Design the swinging latch that stops a track joint from opening past straight. Datum: the link's rear hinge line; x runs to the next link, y outward from the middle plane, z toward the inside of the loop.

- It swings on a 2 mm dowel at x 12, y 15.5, from straight ahead to 32 degrees toward the middle.
- A wall stands behind it at x 9. Its bay runs from z -10.7 to 0, out to y 21.6, and is open above from x 17.
- The next hinge is at x 30. The face to push on is at x 33, below z -5.
- A spring wire of 0.5 mm, held at x 12, y 1.3, presses on it 7 mm from the dowel. The push changes sides 22 degrees from straight.
- A passing wedge and ramps move it, only while the joint is folded 45 degrees inward on a sprocket, which takes the face at x 33 clear of its swing. They reach down to z 5 and need something to push near x 22.

The joint holds 2.1 N m. The dowel must not carry that load. Dry use; 88 a year.

The load decides the shape. With the nose centred 8 mm below the hinge line, 2.1 N m becomes 262 N. I run a straight 5 by 5 mm strut from the wall at x 9 to the face at x 33, so the stress is 10.5 MPa in plain compression. The eye is 2.3 mm on a 2 mm dowel. That slack lets the heel meet the wall before the dowel takes any load.

The lever for the spring has an open notch 7 mm from the eye, angled so that it points straight at the spring's far end after 22 degrees of swing. Its round boss is the stop when the latch is parked. A 4 mm driving pin stands up to z 9, 10 mm ahead of the eye, where the bay is open. The body is 10.2 mm tall at the eye and under the pin, and steps down to 5 mm at the nose.

At 88 a year I print it in resin, pin upright, which resolves the 0.8 mm notch without tooling.

CAD program (FreeCAD, mm):

```python
"""Right locker, set: it sits on the link's right, seen along x with z up. The origin lies on the dowel's axis (the brief's x 12, y 15.5), level with the hinge line; x and z run as in the brief, but y points toward the middle plane."""

import math
import FreeCAD as App
import Part
from FreeCAD import Vector


def sin(degrees):
    return math.sin(math.radians(degrees))


def cos(degrees):
    return math.cos(math.radians(degrees))


def polar(radius, degrees, centre=(0, 0)):
    return centre[0] + radius * cos(degrees), centre[1] + radius * sin(degrees)


PLAY = 0.3
PITCH = 30
TREAD = 14
LOCKER_X = 12
LOCKER_SWING = 32
LOCKER_PLAY = 0.2
HEEL = 3
LOCKER_Z = (-10.5, -0.3)
LOCKER_TALL = 12.5
NOSE_W, NOSE_H, NOSE_PAST = 5, 5, 3
NOSE_L = PITCH + NOSE_PAST - LOCKER_X
TRIP_D, TRIP_ARM, TRIP_TOP = 4, 10, 9  # the driving pin
DOWEL_D = 2
LOCKER_EYE = DOWEL_D + PLAY  # so wide that the heel, not the dowel, takes the nose's load
DEAD_SWING, LEVER_L, LEVER_BOSS, LEVER_Z = 22, 7, 5.6, -1.7
NOTCH_W = 0.8
EDGE = 0.3


def notch():
    """The seat of a toggle spring's leg, open toward +x."""
    r = NOTCH_W / 2
    arc = Part.Arc(Vector(0, r, 0), Vector(-r, 0, 0), Vector(0, -r, 0)).toShape()
    sides = Part.makePolygon([Vector(0, -r, 0), Vector(2 * NOTCH_W, -r, 0), Vector(2 * NOTCH_W, r, 0), Vector(0, r, 0)])
    return Part.Face(Part.Wire([arc] + sides.Edges))


def make_locker():
    """. The left one, set; it swings about z. Its strut carries the lock's load straight from nose to heel."""
    lever, boss_r = DEAD_SWING - 90, HEEL - LEVER_BOSS * sin(LOCKER_SWING - DEAD_SWING)
    boss = polar(LEVER_BOSS, lever)
    bottom, top = LOCKER_Z
    corner = Vector(-HEEL, 0, bottom)
    nose = Part.makeBox(HEEL + NOSE_L, NOSE_W, NOSE_H, corner)
    body = Part.makeBox(HEEL + LOCKER_TALL, NOSE_W, top - bottom, corner)
    heel = Part.makeCylinder(HEEL - 2 * LOCKER_PLAY, top - bottom, Vector(0, 0, bottom))

    # The lever for the toggle spring; its boss is the stop when parked
    start = Vector(*polar(boss_r, lever - 90, boss), bottom)
    tip = Vector(*polar(boss_r, lever, boss), bottom)
    end = Vector(*polar(boss_r, lever + 90, boss), bottom)
    arc = Part.Arc(start, tip, end).toShape()
    sides = Part.makePolygon([end, Vector(HEEL, 0, bottom), corner, start])
    arm = Part.Face(Part.Wire([arc] + sides.Edges)).extrude(Vector(0, 0, LEVER_Z - bottom))
    seat = notch().extrude(Vector(0, 0, LEVER_Z - bottom))
    seat.Placement = App.Placement(Vector(*polar(LEVER_L, lever), bottom), App.Rotation(Vector(0, 0, 1), lever))
    arm = arm.cut(seat)

    trip = Part.makeCylinder(TRIP_D / 2, TRIP_TOP - top, Vector(TRIP_ARM, NOSE_W / 2, top))
    locker = body.multiFuse([nose, heel, arm, trip]).removeSplitter()

    eye = Part.makeCylinder(LOCKER_EYE / 2, TREAD, Vector(0, 0, top - TREAD))
    sink = Part.makeCone(LOCKER_EYE / 2, LOCKER_EYE / 2 + EDGE, EDGE, Vector(0, 0, top - EDGE))
    return locker.cut(eye).cut(sink)


result = make_locker().mirror(Vector(0, 0, 0), Vector(0, 1, 0))
Part.show(result)
```
